The fixed part of a brushless outrunner for a quadcopter. Heights are from the top of the arm it stands on.

Four M3 screws come up through the arm on a 19 mm circle and enter 3 mm. A wound stator, bore 14 mm and 7 mm high, is bonded on with its lower face at 5.5; its windings hang down to 3.9. Two 604 bearings, 12 mm outside and 4 mm wide, sit at 2.6 and 9.8. Their outer rings must not creep. The shaft is held from below by a screw, whose head reaches just below the arm's top.

The leads leave toward the craft's middle in a sleeve 8.6 mm wide and should be shielded on both sides. The bell turning round the stator is 34 mm across and begins at 5.1.

Thrust is 28 N upward, torque 0.37 N m at most, speed 21,500 rpm. Quantity: 80,000 a year.

Both bearing seats must share one axis, so this is a turned part, with the foot milled afterwards. 7075-T6 keeps thin sections strong, and the tube is thin: between the 14 mm stator and the 12 mm bearings only 1 mm of wall is left.

The seats are bored to 11.986 mm, give or take 0.009, which is 12 N7: a light press, 0.010 mm on average. Alone it doesn't surely stop creep. The smallest bearing, 11.992 mm, is 0.003 loose in the widest seat, and in a motor 60 K warmer the aluminium outgrows the steel ring by up to 0.008 more. So both outer rings must also be bonded in with bearing retaining compound, kept off the shields. A shoulder of 10.4 mm bore keeps the bearings 3.2 mm apart and takes thrust from the lower one. The stator rests on a 15.6 mm step at 5.5 and is glued round a 13.96 mm tube. At 0.37 N m that joint sees under 0.2 MPa.

The foot is 3.5 mm thick, which holds the 3 mm of screw and stays below the windings. Four legs, 5.6 mm wide, reach the screws. The inner two flare into a guard, 31 mm across, with a 10.2 mm gap for the lead sleeve.

The model, in build123d:

```python
"""Motor base."""

import math
from build123d import *

M3 = 3
MOTOR_PCD = 19
FOOT_H, FOOT_W, FOOT_HUB_D, FOOT_FILLET = 3.5, 5.6, 17, 2.2
GUARD_D, GUARD_SOLE_D, GUARD_RIM, GUARD_GAP = 31, 26, 0.6, 10.2  # the inner legs flare into a guard on each side of the leads
STATOR_BORE = 14
STATOR_Z = 5.5
STATOR_SEAT_D, GLUE_PLAY = 15.6, 0.04
BEARING_D = 12
BEARING_W = 4
BEARING_ZS, SHOULDER_D = (2.6, 9.8), 10.4
BEARING_SEAT = BEARING_D - 0.014
TUBE_TOP = BEARING_ZS[1] + BEARING_W
LEAD_IN = 0.3


def rounded(corners, radius=0):
    """A face from corners (x, y) or (x, y, radius)."""
    points, arcs = [Vector(c[0], c[1]) for c in corners], []
    for k, corner in enumerate(corners):
        r = corner[2] if len(corner) > 2 else radius
        p, a, b = points[k], (points[k - 1] - points[k]).normalized(), (points[(k + 1) % len(points)] - points[k]).normalized()
        half = math.radians(a.get_angle(b)) / 2
        back = r / math.tan(half)
        arcs.append((p + a * back, p + (a + b).normalized() * (r / math.sin(half) - r), p + b * back) if back > 1e-6 else (p, None, p))
    edges = []
    for (start, middle, end), after in zip(arcs, arcs[1:] + arcs[:1]):
        if middle is not None:
            edges.append(Edge.make_three_point_arc(start, middle, end))
        if (after[0] - end).length > 1e-6:
            edges.append(Edge.make_line(end, after[0]))
    return Face(Wire(edges))


TUBE_R = (STATOR_BORE - GLUE_PLAY) / 2


def motor_foot():
    with BuildSketch() as foot:
        for angle in (45, -45):
            SlotCenterToCenter(MOTOR_PCD, FOOT_W, rotation=angle)
        with Locations((FOOT_W / math.sqrt(2), 0)):  # the guard fills the quarter between the inner legs
            Rectangle(GUARD_D, GUARD_D, rotation=135, align=Align.MIN)
        Circle(GUARD_D / 2, mode=Mode.INTERSECT)
        Circle(FOOT_HUB_D / 2)
        fillet([v for v in foot.vertices() if abs(math.hypot(v.X, v.Y) - FOOT_HUB_D / 2) < 0.01 and min(abs(v.X), abs(v.Y)) > 0.1], FOOT_FILLET)
        with Locations((-FOOT_HUB_D / 2, 0)):
            RectangleRounded(GUARD_D, GUARD_GAP, FOOT_FILLET, align=(Align.MAX, Align.CENTER), mode=Mode.SUBTRACT)
    return foot.face()


r, lower = BEARING_SEAT / 2, BEARING_ZS[0] + BEARING_W
foot = motor_foot()
with BuildPart() as base:
    extrude(foot, amount=FOOT_H, dir=(0, 0, 1))
    with BuildSketch(Plane.XZ):  # the guard's slanted underside
        add(rounded([(GUARD_SOLE_D / 2, 0), (GUARD_D / 2 + 1, 0), (GUARD_D / 2 + 1, FOOT_H - GUARD_RIM), (GUARD_D / 2, FOOT_H - GUARD_RIM)]))
    revolve(axis=Axis.Z, mode=Mode.SUBTRACT)
    with BuildSketch(Plane.XZ):  # stator seat and bearing tube
        add(rounded([(0, FOOT_H), (STATOR_SEAT_D / 2, FOOT_H), (STATOR_SEAT_D / 2, STATOR_Z), (TUBE_R, STATOR_Z), (TUBE_R, TUBE_TOP - LEAD_IN), (TUBE_R - LEAD_IN, TUBE_TOP), (0, TUBE_TOP)]))
    revolve(axis=Axis.Z)
    with BuildSketch(Plane.XZ):  # two bearing seats and the shoulder between them
        add(rounded([(0, 0), (r + LEAD_IN, 0), (r, LEAD_IN), (r, lower), (SHOULDER_D / 2, lower), (SHOULDER_D / 2, BEARING_ZS[1]), (r, BEARING_ZS[1]),
                     (r, TUBE_TOP - LEAD_IN), (r + LEAD_IN, TUBE_TOP), (0, TUBE_TOP)]))
    revolve(axis=Axis.Z, mode=Mode.SUBTRACT)
    with PolarLocations(MOTOR_PCD / 2, 4, 45):
        Hole(M3 / 2)

result = base.part
```
